- Carries 63 A from a relay's heating element to the motor cable, and is the seat on which the cable is clamped.
- Datum: axis of the pole screw for height and side, the housing's seat for depth (forward).
- M3.5 screw, through the seat into this part and a steel support behind it. The support's flat covers 1.6 mm left to 5.0 mm right, up to 5.5 mm high.
- Housing ribs stop rotation. Low pair, height -4: 6.18 left, 5.08 right. High pair, height 18.5: 6.18 left, 3.38 right.
- Clamp frame: 9.7 mm wide inside, centred 1.4 left, 9.4 forward. Its vee floor, sides at 20°, runs from 3.8 to 12.2 forward and touches a radius of 8.5 mm about an axis at height 33.3.
- Cable: stranded, 10 to 25 mm², pressed down with 3.3 kN.
- Cable window: foot at height 24.0, inner face 15.4 forward.
- Next pole 17.8 mm away; 5.5 mm clearance.
- 300,000 a year.

Copper ETP, 2 mm thick and 9.4 mm wide, gives 18.8 mm², so 63 A makes 3.4 A/mm². It is blanked and pressed, which suits 300,000 a year, and tinned to keep the cable contact sound.

A flat bar would let strands spread under 3.3 kN. The seat is therefore a trough of 6.5 mm radius, with nine grooves 0.25 mm deep across the cable to grip it. With 2 mm of copper its underside has the 8.5 mm radius that the vee floor supports on both sides.

At the front the trough turns down into a lip that ends 1 mm below the window's foot, so strands are led onto the trough and not under it.

The foot widens on the right only, to cover the support. Trimming leaves about 0.1 mm a side, which makes the strap tight between the ribs. Straps of neighbouring poles stay 17.8 - 11.3 = 6.5 mm apart.

CAD program (CadQuery, mm):

```python
"""Load strap. The brief's datum lies at x = 1.4, y = -6.9, z = 14.5; right is +x, forward -y, up +z."""

import cadquery as cq

SIDES = (-1, 1)
WALL = 1.5
LOW_FRONT = -10
NOSE = -28.5
POLE_SCREW = (1.4, 14.5)
SCREW_SEAT = LOW_FRONT + 1.6  # front of the housing's wall, where the screw's head bears
STRAP_Y = SCREW_SEAT + WALL
COPPER = 2
FOOT_X = 6.4
FOOT_TOP = 20
STRAP_HALF, SADDLE_Z, CABLE_Z = 4.7, 41.3, 47.8
LIP_Y, LIP_FOOT, LIP_WAIST, LIP_R = -22.1, 37.5, 3.9, 1
CLAMP_Y = -16.3
AUX_THREAD = 3.5


def saddle():
    """The strap's section with its turned-down lip, revolved about the cable into a trough."""
    back, bend = STRAP_Y + COPPER, LIP_R + COPPER
    section = (
        cq.Workplane("YZ")
        .moveTo(back, 0)
        .lineTo(back, SADDLE_Z - bend)
        .tangentArcPoint((-bend, bend))
    )
    for i in range(9):  # serrations
        y = CLAMP_Y + 1.5 + 4 - i
        section = (
            section.lineTo(y + 0.25, SADDLE_Z)
            .lineTo(y, SADDLE_Z - 0.25)
            .lineTo(y - 0.25, SADDLE_Z)
        )
    return (
        section.lineTo(LIP_Y + bend, SADDLE_Z)
        .tangentArcPoint((-bend, -bend))
        .lineTo(LIP_Y, 0)
        .lineTo(LIP_Y + COPPER, 0)
        .lineTo(LIP_Y + COPPER, SADDLE_Z - bend)
        .tangentArcPoint((LIP_R, LIP_R))
        .lineTo(STRAP_Y - LIP_R, SADDLE_Z - COPPER)
        .tangentArcPoint((LIP_R, -LIP_R))
        .lineTo(STRAP_Y, 0)
        .close()
        .revolve(360, (0, CABLE_Z, 0), (1, CABLE_Z, 0))
    )


half, neck = STRAP_HALF, LIP_Y + COPPER + LIP_R
strap = (
    cq.Workplane("XZ")
    .polyline([(-half, 9), (FOOT_X, 9), (FOOT_X, FOOT_TOP), (half, 23), (half, CABLE_Z), (-half, CABLE_Z)])
    .close()
    .moveTo(*POLE_SCREW)
    .circle(AUX_THREAD / 2)
    .extrude(1 - LIP_Y)
    .intersect(saddle())
)
strap = strap.cut(
    cq.Workplane("XY")
    .box(16, neck - NOSE, LIP_FOOT, centered=(True, False, False))
    .translate((0, NOSE, 0))
)
for side in SIDES:  # the lip flares from a waist to its square foot
    strap = strap.cut(
        cq.Workplane("XY", origin=(0, 0, LIP_FOOT))
        .polyline([(side * x, y) for x, y in ((half, neck), (LIP_WAIST, neck - 1), (LIP_WAIST, neck - 2), (half, LIP_Y + 0.1))])
        .close()
        .extrude(CABLE_Z - LIP_FOOT)
    )

result = strap
```
